The housing carries a gas valve's sealing pad to and fro by 3 mm at 80 °C. Heights are from the rod's axis, lengths forward from the locking pin.

The pin (4.97 mm plunger, 2.95 mm stem, 4.6 mm spring seated at 16.7) takes 195 N from a rod with its top at 2.3, ending at 2.8 forward. At 20.6 forward sits a round-ended stack of pad and plate, 22.45 x 13.45 mm, from 1.2 to 9 high, rising 1 mm. Two 7 mm springs press it with 180 N, 6.8 mm either side of its centre, seated at 16.7. A 2.95 mm bar lifts it through a 4.5 x 6 mm bush. Cam washers, 8 x 0.5 mm, top at 18.0 round pin and bar.

The fixed rail is 19 mm wide, top at 1.2, undercut at 45° to a 13.8 mm neck, its lower block at -4.5. Two guide inserts, 27.4 mm long, hook under it: backs 10.8 mm from centre, undersides at -2.4, 3.3 mm pegs at -0.7, 19.2 mm apart. With the rod drawn in, a fixed ledge at 1.2 reaches 4.8 forward, and the wall it springs from stands 6.8 behind the pin. Make 1,000 yearly.

All the forces meet in this piece and its bores must agree, so I mill it from one bar of 316, with channel, lips, pockets and guide bores in one set-up. It is 43.2 mm long, 26.5 mm wide and 22.2 mm high.

The channel's ceiling at 1.6 clears rail and ledge by 0.4 mm. Two lips, 1.9 mm thick, carry the inserts. Each takes 90 N down and as much outwards, so the 2.45 mm flanks above them bend most: 90 × (3.7 + 2.1) / 21 mm³ = 25 MPa. At the rear the lips are cut away for 10.4 mm to pass the ledge, and their leading ends are chamfered to start on the rail.

The pad's pocket is 22.6 x 13.6 mm, with its roof at 10.2, so the stack can rise its 1 mm. The plunger runs in a 5 mm bore. Peg holes of 3.2 mm grip the pegs and go right through the flanks, so worn inserts can be pushed out from outside.

The model, in build123d:

```python
"""Housing. X runs forward from its rear face, with the locking pin at 4.5; Z is the height from the rod's axis."""

from math import radians, tan
from build123d import *

edge = 0.3  # edge break
lead_in = 0.5  # chamfer where one piece enters another
drill_point = 118
ream_stock = 0.2
rod_nose = 2.8
housing_l, housing_w, top_z, bottom_z, roof_chamfer = 43.2, 26.5, 17.9, -4.3, 7.5
notch_l, ceiling_z = 10.4, 1.6
end_chamfer = 0.4
lock_x, pad_x = 4.5, 25.1
lip_y, lip_z, channel_y = 7.2, -2.4, 10.8
lip_lead = 1  # chamfer on the lips' leading ends
peg_d, peg_pitch, peg_z = 3.2, 19.2, -0.7
tunnel_w, tunnel_r, tunnel_z, tunnel_gap = 8.6, 2.5, 2.8, 0.25  # over the rod
pocket_z = 10.2
spring_x, spring_hole_d, spring_top_z = 6.8, 7.4, 16.7
plunger_size, plunger_bore_z = 5, 11
stem_hole_d = 3.1
bush_d = 4.5
washer_seat_d = 8.1
washer_sunk = 0.4
pocket_l, pocket_w = 22.6, 13.6
tunnel_l = lock_x + rod_nose + tunnel_gap
peg_xs = [pad_x + side * peg_pitch / 2 for side in (-1, 1)]
spring_xs = [pad_x + side * spring_x for side in (-1, 1)]
UP = (Align.CENTER, Align.CENTER, Align.MIN)


def point_l(d):
    """Length of a drill's point."""
    return d / 2 / tan(radians(drill_point / 2))


def drilled(*steps):
    """The room that a hole takes, along +z. Steps are (diameter, depth), widest first; (diameter, depth, True) ends in a drill point."""
    outline = [(0, -1), (steps[0][0] / 2, -1)]
    for (d, depth, *pointed), (next_d, *_) in zip(steps, [*steps[1:], (0,)]):
        outline += [(d / 2, depth), (next_d / 2, depth + (point_l(d - next_d) if pointed else 0))]
    with BuildPart(mode=Mode.PRIVATE) as hole:
        with BuildSketch(Plane.XZ):
            Polygon(*outline, align=None)
        revolve(axis=Axis.Z)
    return hole.part


def mouth(d):
    """The lead-in that a spot drill leaves on a hole."""
    return d + 2 * edge, 0, True


half = housing_w / 2
with BuildPart() as housing:
    with BuildSketch(Plane.YZ) as section:
        with Locations((0, bottom_z)):
            Rectangle(housing_w, top_z - bottom_z, align=(Align.CENTER, Align.MIN))
        chamfer(section.vertices().group_by(Axis.Y)[-1], roof_chamfer)
    extrude(amount=housing_l)
    chamfer(housing.edges().group_by(Axis.X)[-1].filter_by_position(Axis.Z, bottom_z + 1, top_z), end_chamfer)
    with Locations((0, 0, ceiling_z)):  # notch over the base's ledge
        Box(notch_l, housing_w, ceiling_z - bottom_z, align=(Align.MIN, Align.CENTER, Align.MAX), mode=Mode.SUBTRACT)
    with BuildSketch(Plane.YZ):  # channel with its two lips
        Polygon((0, bottom_z), (lip_y, bottom_z), (lip_y, lip_z), (channel_y, lip_z), (channel_y, ceiling_z), (0, ceiling_z), align=None)
        mirror(about=Plane.YZ)
    extrude(amount=housing_l, mode=Mode.SUBTRACT)
    with BuildSketch(Plane.XY.offset(bottom_z)):  # lead-ins on the lips, sideways and underneath
        Polygon((notch_l, 0), (notch_l + lip_lead, 0), (notch_l + lip_lead, lip_y), (notch_l, lip_y + lip_lead), align=None)
        mirror(about=Plane.XZ)
    extrude(amount=lip_z - bottom_z, mode=Mode.SUBTRACT)
    with BuildSketch(Plane.XZ):
        Polygon((notch_l, bottom_z), (notch_l + lead_in, bottom_z), (notch_l, bottom_z + lead_in), align=None)
    extrude(amount=half, both=True, mode=Mode.SUBTRACT)
    with BuildSketch(Plane.XY.offset(ceiling_z)):  # tunnel for the rod
        RectangleRounded(2 * tunnel_l, tunnel_w, tunnel_r)
    extrude(amount=tunnel_z - ceiling_z, mode=Mode.SUBTRACT)
    with BuildSketch(Plane.XY.offset(ceiling_z)):  # pocket for pad, cushion and plate
        with Locations((pad_x, 0)):
            SlotOverall(pocket_l, pocket_w)
    extrude(amount=pocket_z - ceiling_z, mode=Mode.SUBTRACT)
    with Locations(*[(x, 0, pocket_z) for x in spring_xs]):
        Cylinder(spring_hole_d / 2, spring_top_z - pocket_z, align=UP, mode=Mode.SUBTRACT)
    with Locations((lock_x, 0, tunnel_z)):
        add(drilled(mouth(plunger_size), (plunger_size, plunger_bore_z - tunnel_z), (plunger_size - ream_stock, spring_top_z - tunnel_z), (stem_hole_d, top_z)), mode=Mode.SUBTRACT)
    with Locations((pad_x, 0, pocket_z)):
        Cylinder(bush_d / 2, top_z - pocket_z, align=UP, mode=Mode.SUBTRACT)
    with Locations((lock_x, 0, top_z - washer_sunk), (pad_x, 0, top_z - washer_sunk)):
        Cylinder(washer_seat_d / 2, washer_sunk, align=UP, mode=Mode.SUBTRACT)
    with BuildSketch(Plane.XZ):  # peg holes
        with Locations(*[(x, peg_z) for x in peg_xs]):
            Circle(peg_d / 2)
    extrude(amount=half, both=True, mode=Mode.SUBTRACT)

result = housing.part
```
